- Column of a table-top SCARA robot: carries the first-axis drive and houses wiring. 500 a year, indoors.
- Datum: table top and first axis; x runs rearward.
- Table: M8 screws at x -43 and 107, y ±70; 6 mm pins at x -45 and 105, y 0.
- Drive, lowered in from above: 93 mm flange seated at z 185, eight M5 on an 82 mm circle, first at 22.5°, 4 mm dowel at x -41. Below it hangs a 72 mm round and 60 mm square body with leads at its rear side.
- Two 12 x 45 mm stop posts at x -49.4, y ±24.1, tops at z 220; each may take 7 kN at z 211.
- Rear service plate, 91.8 x 54.7 x 16 mm, top at z 197, held by M4 screws from the sides at x 97 and 112, z 190.5.
- Panels: M3 at y ±50; front z 8, 99 and 190, rear z 8, 57, 72 and 166.
- Users hang accessories on the sides with M3 nuts, and screw brackets to the top with M5 at x 50, y ±25, where the first arm's stop sweeps past at z 201.
- Zeroing: a 5 mm pin through the first arm enters the top at x -12, y 52, and holds the arm square while its encoder is zeroed.
- On the floor inside: a connector plate, M4 at x -8, y ±20; the earth core of the motors' trunk cable, M4 at x 20, y -17.

A closed box open at front and rear is one constant section, so I extrude it in 6063-T6, saw it to 176 mm and mill only the seats and openings. The die also gives the 160 mm wide foot and two T-slots a side. The slots are 5.8 mm wide inside, so an M3 nut cannot turn.

The roof is 25 mm thick. The drive's seat takes 12 mm of it and leaves 13 mm of M5 thread. The stop posts sit 22 mm deep to carry the blow; a 5 mm hole through the last 3 mm lets air out and a drift in.

The arm's stop passes 4 mm above the users' M5 holes and would strike a cap head, which is 5 mm high. Brackets there must be of 3 mm sheet with countersunk screws, which leaves 1 mm; the manual must say so.

The drive's opening is a 73 mm circle merged with a 62 mm square, the shape of what passes through, with a notch for the motor's leads. At the rear, 4 mm ledges carry the service plate. Walls and floor are 14 mm, enough for M3 threads in the end faces. The outside is powder coated, with seats, sole, threads, the zeroing hole and the floor round the earth screw masked.

The model, in CadQuery:

```python
"""Base body."""

import math
import cadquery as cq

LEAD_IN = 0.5
FIT = 0.02
PITCH = {3: 0.5, 5: 0.8}  # ISO 261 coarse
CLEARANCE = {4: 4.5, 8: 9}  # ISO 273 medium
DOWEL_D = 4
DOWEL_L = 10
DOWEL_PRESS = 0.02
REAM_STOCK = 0.2


def level(z):
    return cq.Workplane("XY", origin=(0, 0, z))


def plain(on, at, d, depth):
    return on.pushPoints(at).circle(d / 2).extrude(-depth)


def tapped(on, at, d, depth):
    """Blind tapped holes, with the core drilled deeper than the thread."""
    return plain(on, at, d, depth).union(plain(on, at, d - PITCH[d], depth + 2 * PITCH[d]))


def reamed(on, at, d, depth):
    return plain(on, at, d, depth).union(plain(on, at, round(d - REAM_STOCK, 1), depth + 0.6))


def polar(radius, angle):
    return radius * math.cos(math.radians(angle)), radius * math.sin(math.radians(angle))


def both_sides(*points):
    return [(x, side * y) for x, y in points for side in (1, -1)]


REDUCER_FLANGE, REDUCER_CIRCLE, REDUCER_BOLTS = 93, 82, 8  # size 20
SHOULDER_DOWEL = polar(REDUCER_CIRCLE / 2, 180)
BASE_FRONT, BASE_REAR, BASE_W, BASE_H, BASE_R = -58, 118, 120, 197, 3
BASE_L = BASE_REAR - BASE_FRONT
FOOT_W, FOOT_T, FOOT_R = 160, 10, 3
BASE_WALL, BASE_ROOF, BASE_ROOM_R = 14, 25, 4
T_SLOT_Z, T_SLOT_MOUTH, T_SLOT_LIP, T_SLOT_W, T_SLOT_DEPTH = (57, 72), 3.3, 1.6, 5.8, 4.2  # for ISO 4032 M3 nuts, 5.5 across flats
FOOT_HOLES = both_sides((-43, 70), (107, 70))
SOLE_HOLES = [(-45, 0), (105, 0)]
SHOULDER_Z = 185  # the reducer's seat
PASS_ROUND, PASS_SQUARE, PASS_R = 73, 62, 6  # the motor goes in here
SHOULDER_BOLTS = [polar(REDUCER_CIRCLE / 2, 22.5 + k * 360 / REDUCER_BOLTS) for k in range(REDUCER_BOLTS)]
SHOULDER_TAP_DEPTH = SHOULDER_Z - BASE_H + BASE_ROOF
ZERO_PIN = 5
SHOULDER_ZERO = (-52, -12)
STOP_POST_RADIUS, STOP_POST_ANGLE, STOP_POST_H = 55, 154, 23
STOP_POST_D = 12
STOP_POST_L = 45
STOP_SOCKETS = both_sides(polar(STOP_POST_RADIUS, STOP_POST_ANGLE))  # these take the blow
STOP_SOCKET_DEPTH = STOP_POST_L - STOP_POST_H
CONNECTOR_SCREWS = both_sides((-8, 20))
PANEL_SCREW_Y = 50
FRONT_SCREWS = [(side * PANEL_SCREW_Y, z) for z in (8, 99, 190) for side in (1, -1)]
GLAND_SCREWS = [(side * PANEL_SCREW_Y, z) for z in (8, 57) for side in (1, -1)]
REAR_SCREWS = [(side * PANEL_SCREW_Y, z) for z in (72, 166) for side in (1, -1)]
NOTCH_X, NOTCH_W, NOTCH_LEDGE, NOTCH_R, CONDUIT_PLATE_T = 63, 92, 4, 6.5, 16
SIDE_SCREW_X, SIDE_SCREW_Z = (97, 112), 190.5

TOP = level(BASE_H)
SHOULDER = level(SHOULDER_Z)
FLOOR = level(BASE_WALL)
SOLE = cq.Workplane(cq.Plane(origin=(0, 0, 0), xDir=(1, 0, 0), normal=(0, 0, -1)))
FRONT = cq.Workplane(cq.Plane(origin=(BASE_FRONT, 0, 0), xDir=(0, -1, 0), normal=(-1, 0, 0)))
REAR = cq.Workplane("YZ", origin=(BASE_REAR, 0, 0))


def bar(width, bottom, height):
    """A bar over the whole length of the base."""
    return cq.Workplane("YZ", origin=(BASE_FRONT, 0, bottom + height / 2)).rect(width, height).extrude(BASE_L)


def t_slots(y, width, height):
    points = [(side * y, z) for side in (1, -1) for z in T_SLOT_Z]
    return cq.Workplane("YZ", origin=(BASE_FRONT, 0, 0)).pushPoints(points).rect(width, height).extrude(BASE_L)


def round_and_square(d, side, corner, depth):
    def meets(edge):
        x, y, _ = edge.Center().toTuple()
        return abs(math.hypot(x, y) - d / 2) < 0.01 and abs(max(abs(x), abs(y)) - side / 2) < 0.01

    square = level(BASE_H).rect(side, side).extrude(-depth).edges("|Z").fillet(corner)
    outline = level(BASE_H).circle(d / 2).extrude(-depth).union(square)
    return outline.edges("|Z").filter(meets).fillet(corner + 1)


def notch(width, depth):
    length = BASE_REAR - NOTCH_X + 2 * NOTCH_R
    return (
        cq.Workplane("XY", origin=(NOTCH_X + length / 2, 0, BASE_H))
        .rect(length, width)
        .extrude(-depth)
        .edges("|Z")
        .fillet(NOTCH_R)
    )


# the body on its foot
foot_plan = (
    cq.Workplane("XY", origin=((BASE_FRONT + BASE_REAR) / 2, 0, 0))
    .rect(BASE_L, FOOT_W)
    .extrude(BASE_H)
    .edges("|Z")
    .fillet(FOOT_R)
)
base = (
    bar(BASE_W, 0, BASE_H)
    .edges("|X and >Z")
    .fillet(BASE_R)
    .union(bar(FOOT_W, 0, FOOT_T))
    .edges("|X")
    .edges(cq.selectors.BoxSelector((BASE_FRONT, -FOOT_W, FOOT_T - 0.1), (BASE_REAR, FOOT_W, FOOT_T + 0.1)))
    .fillet(1)
    .intersect(foot_plan)
)

# the room and the T-slots
base = (
    base.cut(bar(BASE_W - 2 * BASE_WALL, BASE_WALL, BASE_H - BASE_WALL - BASE_ROOF).edges("|X").fillet(BASE_ROOM_R))
    .cut(t_slots(BASE_W / 2, 2 * T_SLOT_DEPTH, T_SLOT_MOUTH))
    .cut(t_slots((BASE_W - T_SLOT_LIP - T_SLOT_DEPTH) / 2, T_SLOT_DEPTH - T_SLOT_LIP, T_SLOT_W))
)

# bored H7 seats with their lead-in
base = (
    base.cut(plain(TOP, [(0, 0)], REDUCER_FLANGE + FIT, BASE_H - SHOULDER_Z))
    .cut(plain(TOP, STOP_SOCKETS, STOP_POST_D - DOWEL_PRESS, STOP_SOCKET_DEPTH))
    .faces(">Z")
    .edges("%CIRCLE")
    .chamfer(LEAD_IN)
)

# openings in the roof
base = (
    base.cut(round_and_square(PASS_ROUND, PASS_SQUARE, PASS_R, BASE_ROOF))
    .cut(notch(NOTCH_W, CONDUIT_PLATE_T))
    .cut(notch(NOTCH_W - 2 * NOTCH_LEDGE, BASE_ROOF))
)

# holes from the top
base = (
    base.cut(plain(SHOULDER, SHOULDER_BOLTS, 5, SHOULDER_TAP_DEPTH))
    .cut(reamed(SHOULDER, [SHOULDER_DOWEL], DOWEL_D - DOWEL_PRESS, DOWEL_L / 2))
    .cut(plain(SHOULDER, [(37.5, 0)], 16, SHOULDER_TAP_DEPTH))  # the motor's leads pass here as it goes in
    .cut(plain(level(BASE_H - STOP_SOCKET_DEPTH), STOP_SOCKETS, 5, BASE_ROOF - STOP_SOCKET_DEPTH))  # they let the air out, and a drift in
    .cut(reamed(TOP, [(SHOULDER_ZERO[1], -SHOULDER_ZERO[0])], ZERO_PIN, 10))
    .cut(tapped(TOP, both_sides((50, 25)), 5, 10))  # for the user's brackets
)

# holes in the foot, the floor, the ends and the sides
side_holes = (
    cq.Workplane("XZ")
    .pushPoints([(x, SIDE_SCREW_Z) for x in SIDE_SCREW_X])
    .circle(CLEARANCE[4] / 2)
    .extrude(BASE_W / 2, both=True)
)
base = (
    base.cut(plain(level(FOOT_T), FOOT_HOLES, CLEARANCE[8], FOOT_T))
    .cut(reamed(SOLE, SOLE_HOLES, 6, 8))  # H7, for a round and a diamond pin in the table
    .cut(plain(FLOOR, [(20, -17)], 4, BASE_WALL))  # for the trunk's earth core, on bare metal
    .cut(plain(FLOOR, CONNECTOR_SCREWS, 4, BASE_WALL))
    .cut(tapped(FRONT, FRONT_SCREWS, 3, 8))
    .cut(tapped(REAR, GLAND_SCREWS + REAR_SCREWS, 3, 8))
    .cut(side_holes)
)

result = base
```
